- Holds a 2 kg camera beside a robot's gripper. The camera may tilt by 0.5 mrad at most under its own weight.
- Datum: centre of the robot's tool face, z outward, camera toward +y.
- Clamped between tool face and gripper (75 mm across) by four M6 on a 50 mm circle at 45°. A 6 mm dowel stands at y = −25. The gripper's 31.5 mm spigot is 8 mm long and must pass through, 3 mm into the robot.
- The tool face is 63 mm across. From 6.5 mm behind it the robot is 90 mm across. A plug sticks out there to y = 64, between z = −29 and −40.
- Camera face: through y = 132, z = −5.6, leaning 10° so that its front is nearer the tool axis. Four M5 threads at x = ±28, 18 mm back along the face from that point, and x = ±14, 28 mm back.
- Camera's centre of mass: x = −25, y = 163, z = 38.
- Workshop mist. 4,000 a year.

Stiffness decides the shape. A bent 5 mm plate about 86 mm wide would tilt by some 2 mrad under the camera, four times the limit. Depth is needed, but the gripper's spigot fixes the clamped part at 5 mm.

So the bracket is a tub, open toward the robot. Its 3 mm side walls deepen from 4 mm behind the tool face to 43 mm at the camera. They run into a collar that stands 2 mm clear of the robot's 90 mm body. Two crossed ribs stop the tub from twisting, and end at z = −15, well above the plug. I estimate 0.14 mrad of tilt, still to be tested.

When the gripper points down, the tub opens upward. Without drains, settled mist could stand up to 16.5 mm deep in it, and spill when the arm tips. So each of the four pockets between collar, walls and ribs has a 5 mm hole through its roof, 20 mm from where the ribs cross. A fifth lies inside the collar at y = −42.5, clear of the gripper.

At 4,000 a year, die casting in A380 beats milling out a deep pocket. It asks for even walls, 2° of draft and rounded corners. Only the two clamped faces, the bore and the camera's face are milled, then the holes drilled. The dowel hole is 6.1 mm.

CAD program (build123d, mm):

```python
"""Camera bracket. Both clamped faces, the bore and the camera's face are milled."""

from math import cos, radians, sin, tan
from build123d import *

SLIP = 0.03
CLEARANCE = {3: 3.4, 4: 4.5, 5: 5.5, 6: 6.6}
ISO_BOLT_R = 25
ISO_RECESS_R = 15.75
ISO_SPIGOT_R = 31.5
BRACKET_THICK, BRACKET_ANGLE, BRACKET_REACH, BRACKET_DROP, BRACKET_R, BRACKET_TAPER = 5, 80, 127, 6.5, 50, 6
BRACKET_WALL, BRACKET_PAD, BRACKET_RIM, BRACKET_DEPTH, BRACKET_DRAFT, BRACKET_STOCK, BRACKET_PIN_HOLE = 3, 0.5, 4, 43, 2, 0.4, 6.1
BRACKET_RIB, BRACKET_RIB_DEPTH, BRACKET_CROSS, BRACKET_CROSS_AT = 3.2, 15, 30, 82  # two ribs: their section, their angle and where they cross
BRACKET_DRAIN, POCKET_DRAIN_R, COLLAR_DRAIN_R = 5, 20, 42.5  # drain holes: their size, and how far they lie from the ribs' crossing and from the tool's axis
CAMERA_SCREWS = ((-28, 18), (28, 18), (-14, 28), (14, 28))  # across the end wall that carries the camera, and back along it from LEG_PLACE
GRIPPER_R = 37.5


def polar(r, angle, *z):
    return (r * cos(radians(angle)), r * sin(radians(angle)), *z)


def circle_of(r, count, start=0):
    return [polar(r, start + k * 360 / count) for k in range(count)]


def outline(points, plane=Plane.XZ):
    """A closed sketch through (u, v) corners; a third number rounds that corner."""
    with BuildSketch(plane) as sketch:
        with BuildLine():
            Polyline([p[:2] for p in points], close=True)
        make_face()
        for p in points:
            if len(p) > 2:
                fillet(sketch.vertices().sort_by_distance((p[0], p[1], 0))[0], p[2])
    return sketch.sketch


def bores(places, d, depth, way=(0, 0, -1)):
    """The room of equal holes that start at the places given."""
    return [Solid.make_cylinder(d / 2, depth, Plane(tuple(p), z_dir=way)) for p in places]


def at_height(points, z):
    return [(x, y, z) for x, y in points]


def iso_bolts():
    return circle_of(ISO_BOLT_R, 4, 45)


def bracket_drains():
    """One for each pocket round the ribs' crossing, and one inside the collar, clear of the gripper."""
    return [(x, BRACKET_CROSS_AT + y) for x, y in circle_of(POCKET_DRAIN_R, 4)] + [(0, -COLLAR_DRAIN_R)]


LEG_PLACE = Pos(0, BRACKET_REACH, -BRACKET_DROP) * Rot(-BRACKET_ANGLE, 0, 0)  # the inside of the end wall that carries the camera


def bracket_draft(z):
    return (BRACKET_THICK - z) * tan(radians(BRACKET_DRAFT))


def bracket_plan(z, wall, leg):
    """The bracket's outline at a height: wall inside its sides, and leg outside the inner face of its end."""
    r = BRACKET_R + bracket_draft(z) - wall
    (x, y), end = polar(r, BRACKET_TAPER), BRACKET_REACH - (z + BRACKET_DROP) / tan(radians(BRACKET_ANGLE)) + leg / sin(radians(BRACKET_ANGLE))
    half = x - (end - y) * tan(radians(BRACKET_TAPER))
    with BuildSketch(Plane.XY.offset(z)) as sketch:
        with BuildLine():
            FilletPolyline((x, y), (half, end), (-half, end), (-x, y), radius=5.5 - wall)
            ThreePointArc((-x, y), (0, -r), (x, y))
        make_face()
    return sketch.sketch


def under_bracket():
    """All that lies beyond the edge of the bracket's walls, where its die parts."""
    back, front, low = -BRACKET_R - 30, BRACKET_REACH + 40, -BRACKET_DEPTH - 25
    edge = [(back, -BRACKET_RIM), (-ISO_SPIGOT_R, -BRACKET_RIM, 20), (BRACKET_REACH, -BRACKET_DEPTH, 20), (front, -BRACKET_DEPTH)]
    with BuildPart() as part:
        extrude(outline([*edge, (front, low), (back, low)], Plane.YZ), -back, both=True)
    return part.part


def bracket_cells(z):
    """The pockets between collar, walls and ribs, at a height."""
    draft = bracket_draft(z)
    with BuildSketch(Plane.XY.offset(z)) as sketch:
        add(Pos(0, 0, -z) * bracket_plan(z, BRACKET_WALL, 0))
        smooth = sketch.vertices()
        Circle(BRACKET_R + 0.3 - draft, mode=Mode.SUBTRACT)
        with Locations([Pos(0, BRACKET_CROSS_AT) * Rot(0, 0, side * BRACKET_CROSS) for side in (-1, 1)]):
            Rectangle(BRACKET_RIB - 2 * draft, 2 * BRACKET_REACH, mode=Mode.SUBTRACT)
        fillet([corner for corner in sketch.vertices() if min(map(corner.distance_to, smooth)) > 0.01], 2 + draft)
    return sketch.sketch.faces().sort_by(Axis((0, 0, 0), (1, 3, 0)))


def tub(top, bottom):
    with BuildPart() as part:
        loft([top, bottom], ruled=True)
        fillet(part.faces().sort_by(Axis.Z)[-1].edges(), 1.2)
    return part.part


def bracket_outside():
    top, r = BRACKET_THICK - BRACKET_PAD, GRIPPER_R + 0.5
    with BuildPart() as part:
        add(tub(*(bracket_plan(z, 0, BRACKET_THICK + BRACKET_STOCK) for z in (top, -BRACKET_DEPTH - 1))))
        revolve(outline([(0, top), (r, top), (r - 0.3, BRACKET_THICK + BRACKET_STOCK), (0, BRACKET_THICK + BRACKET_STOCK)]), Axis.Z)
    return part.part


def bracket_casting():
    """A tub that is open toward the wrist. Its side walls carry the camera's moment to a collar, which stands 2 mm clear round the tool flange, and two crossed ribs keep it from twisting."""
    roof, inner, hole, low = BRACKET_THICK - BRACKET_PAD - BRACKET_WALL, BRACKET_R - BRACKET_WALL, ISO_RECESS_R - BRACKET_STOCK, -BRACKET_RIB_DEPTH
    with BuildPart() as part:
        add(bracket_outside())
        add([tub(*ends) for ends in zip(bracket_cells(roof), bracket_cells(low))], mode=Mode.SUBTRACT)
        loft([bracket_plan(z, BRACKET_WALL, 0) for z in (low, -BRACKET_DEPTH - 1)], ruled=True, mode=Mode.SUBTRACT)
        add(under_bracket(), mode=Mode.SUBTRACT)
        revolve(outline([(0, low), (inner + bracket_draft(low) - 0.1, low), (inner, -BRACKET_STOCK, 1.5), (hole, -BRACKET_STOCK), (hole - 0.4, BRACKET_THICK + 1), (0, BRACKET_THICK + 1)]), Axis.Z, mode=Mode.SUBTRACT)
    return part.part


with BuildPart() as part:
    add(bracket_casting())
    for face in (Plane.XY, Plane(LEG_PLACE)):
        split(bisect_by=face.offset(BRACKET_THICK), keep=Keep.BOTTOM)
    add(bores([(0, 0, 0)], 2 * ISO_SPIGOT_R + 1, 1), mode=Mode.SUBTRACT)
    add(bores([(0, 0, BRACKET_THICK)], 2 * (ISO_RECESS_R + SLIP), BRACKET_THICK), mode=Mode.SUBTRACT)
    add(bores(at_height(iso_bolts(), BRACKET_THICK), CLEARANCE[6], BRACKET_THICK), mode=Mode.SUBTRACT)
    add(bores([(0, -ISO_BOLT_R, BRACKET_THICK)], BRACKET_PIN_HOLE, BRACKET_THICK), mode=Mode.SUBTRACT)
    add(bores(at_height(bracket_drains(), BRACKET_THICK), BRACKET_DRAIN, BRACKET_THICK + 1), mode=Mode.SUBTRACT)
    with Locations(LEG_PLACE):
        add(bores(at_height(CAMERA_SCREWS, BRACKET_THICK), CLEARANCE[5], BRACKET_THICK + 0.5), mode=Mode.SUBTRACT)

result = part.part
```
